Second reduction wheel in a metal-geared servo. Zero is its underside; sizes in mm.
- Driven by a hardened steel pinion: 8 teeth, module 0.3, 20°, shift +0.5, tips 3.24 across, centres 5.55 apart, teeth from -0.4 to 1.15, full up to 1.05. Ratio 8:29.
- Sits fast on its own steel pinion, whose foot has 9 stub teeth, 2.56 across, and whose full teeth start at 0.8.
- Torque 20 mN m in a stall, reversing; up to 1,600 rpm.
- A flat pad, 4.6 across, carries it 0.05 below.
- The wheel beneath ends at -0.4 and the one above starts at 1.2. Side walls stand 4.8 from the axis.
- Little backlash, but it must never bind. Greased.
- 100,000 a year.

The wheel is a flat disc with teeth, so it is blanked from hard brass strip, reamed and hobbed. Brass runs well against hardened steel and is strong enough: 20 / 4.35 = 4.6 N at the tip of one tooth gives 4.6 x 0.615 / (0.8 x 0.40² / 6), about 130 MPa.

Twenty-nine teeth with a shift of -0.5 match the pinion's +0.5, so the pair runs at exactly 5.55 mm. The tips are 9.0 mm across and clear the walls by 0.3 mm. Backlash of 0.04 mm comes off this wheel's teeth, because the pinion has no thickness to spare.

The bore is a plain 2.5 mm. The pinion's harder stubs are 0.06 mm larger and cut their own grip in the brass, so no key is needed. At 0.8 mm thick, the wheel comes flush with the seat on its pinion.

The part in build123d (millimetres):

```python
"""Second gear."""

import math
from collections import namedtuple
from build123d import *

PRESSURE_ANGLE, DEDENDUM = 20, 1.25
ROOT_RISE = 0.2
Teeth = namedtuple("Teeth", "module count shift addendum backlash dedendum root_rise", defaults=[DEDENDUM, ROOT_RISE])
WHEEL_2 = Teeth(0.3, 29, -0.5, 1, 0.04)
FACE_2 = 0.8
HUB = 2.5
UP = (0, 0, 1)
BASE = (Align.CENTER, Align.CENTER, Align.MIN)


def tip_d(teeth):
    return teeth.module * (teeth.count + 2 * (teeth.addendum + teeth.shift))


def gear_outline(teeth):
    """Involute spur teeth with round roots, the first one on +X."""
    m, count, shift, _, backlash, dedendum, root_rise = teeth
    alpha = math.radians(PRESSURE_ANGLE)
    pitch_r, tip_r = m * count / 2, tip_d(teeth) / 2
    base_r, root_r = pitch_r * math.cos(alpha), pitch_r + (shift - dedendum) * m
    thickness = m * (math.pi / 2 + 2 * shift * math.tan(alpha)) - backlash
    round_r = root_r + root_rise * m
    start_r = max(base_r, round_r)

    def flank(r, tooth, side):
        roll = math.acos(min(base_r / r, 1))
        half = thickness / (2 * pitch_r) + math.tan(alpha) - alpha - math.tan(roll) + roll
        angle = 2 * math.pi * tooth / count + side * half
        return r * math.cos(angle), r * math.sin(angle)

    # Two arcs follow each involute
    radii = [start_r + (tip_r - start_r) * share for share in (0, 0.1, 0.3, 0.65, 1)]
    with BuildLine(mode=Mode.PRIVATE) as tooth:
        for side in (-1, 1):
            if round_r < base_r:
                Line(flank(round_r, 0, side), flank(base_r, 0, side))
            ThreePointArc(*(flank(r, 0, side) for r in radii[:3]))
            ThreePointArc(*(flank(r, 0, side) for r in radii[2:]))
        RadiusArc(flank(tip_r, 0, -1), flank(tip_r, 0, 1), -tip_r)
        ThreePointArc(flank(round_r, 0, 1), Vector(root_r, 0).rotate(Axis.Z, 180 / count), flank(round_r, 1, -1))
    return Face(Wire([edge.rotate(Axis.Z, 360 * k / count) for k in range(count) for edge in tooth.edges()]))


teeth = WHEEL_2
face = FACE_2

with BuildPart() as part:
    extrude(gear_outline(teeth), face, dir=UP)
    Cylinder(HUB / 2, face, align=BASE, mode=Mode.SUBTRACT)

result = part.part
```
